- Holds the small gearmotor that rolls a pipe crawler's camera head.
- Datum: the roll axis and the front face of the roll housing. Angles run anticlockwise as seen from the rear, with the motor at 90°.
- Housing: a pilot 29.9 in diameter and 1.5 high; a motor bay 14.4 × 12.4; M2 threads at radius 20.5, at 50°, 130° and 270°.
- Gears: module 0.8, a fixed one of 42 teeth on the roll axis and a pinion of 14 on the motor. Both run from 2.0 in front of the housing's face.
- Motor: face 12 × 10, boss 4 × 0.7, two M1.6 threads 9 apart and 2.2 deep.
- A wire guide with a foot 5.7 × 16 is screwed on top, into M2 threads 21 out at 0°, 5 either side.
- Surrounding cavity: 59 in diameter.
- Torque at the pinion: up to 0.23 N m. Dry, inside the sealed head.
- 150 a year.

Only 2.0 mm lies between housing and gears, so this is a sheet part: 1.52 mm stainless 304, cut by laser. It leaves 0.48 to the teeth.

The gears set the motor's place: 0.8 × (42 + 14) / 2 = 22.4 from the roll axis. A hole of 30 on the housing's 29.9 pilot centres the plate, so the mesh doesn't depend on screw clearance.

The pinion's teeth sweep over the motor's two screws. These holes are therefore countersunk to 3.4, and the heads lie flush. At 0.23 N m the torque alone puts 0.23 / 0.009 = 26 N on each screw. The teeth also push the pinion sideways with 0.23 / 0.0056 = 41 N, and outward with 41 × tan 20° = 15 N, and each screw takes half of that. The worse one holds √((26 + 7.5)² + 20.5²) = 39 N. The motor's two screw holes are the only work after the laser, drilled and countersunk in a jig.

The outline is a ring of 47 with a tongue for the motor and a straight edge under the guide's foot. The M2 heads at radius 20.5 clear the large gear's tips by 1 mm.

CAD program (CadQuery, mm):

```python
"""Roll motor plate. The roll axis is z, which points to the rear, and the motor lies on +y. z = 0 is the plate's front face, toward the gears; its back, at z = 1.52, lies on the housing's front face."""

import math
import cadquery as cq

CLEAR = {1.6: 1.8, 2: 2.3, 2.5: 2.8, 3: 3.4, 4: 4.5, 5: 5.5}
SHEET = 1.52
ROLL_M = 0.8
ROLL_Z = (14, 42)
ROLL_PILOT = 30
ROLL_MOTOR_R = ROLL_M * sum(ROLL_Z) / 2
GUIDE_LEG = (18.3, 28)
GUIDE_SCREWS = [(21, -5), (21, 5)]
N20_SCREW_R = 4.5
N20_SINK = 3.4


def polar(r, degrees):
    return r * math.cos(math.radians(degrees)), r * math.sin(math.radians(degrees))


def oblong(u0, u1, v0, v1, r):
    return (
        cq.Workplane("XY")
        .box(u1 - u0, v1 - v0, SHEET, centered=False)
        .edges("|Z")
        .fillet(r)
        .translate((u0, v0, 0))
    )


def roll_plate_screws():
    return [polar(20.5, a) for a in (50, 130, 270)]


def guide_foot():
    return oblong(GUIDE_LEG[0], 24, -8, 8, 1.5)


back = cq.Workplane("XY", origin=(0, 0, SHEET))
motor_front = cq.Workplane(cq.Plane(origin=(0, ROLL_MOTOR_R, 0), xDir=(1, 0, 0), normal=(0, 0, -1)))

plate = (
    cq.Workplane("XY")
    .circle(47 / 2)
    .extrude(SHEET)
    .union(oblong(-8, 8, 0, ROLL_MOTOR_R + 4.5, 2))
    .union(guide_foot())
    .copyWorkplane(back)
    .pushPoints([(0, 0)])
    .hole(ROLL_PILOT)
    .pushPoints([(0, ROLL_MOTOR_R)])
    .hole(4.1)
    .pushPoints(roll_plate_screws() + GUIDE_SCREWS)
    .hole(CLEAR[2])
    .copyWorkplane(motor_front)
    .pushPoints([(s * N20_SCREW_R, 0) for s in (-1, 1)])
    .cskHole(CLEAR[1.6], N20_SINK, 90)
)

result = plate
```
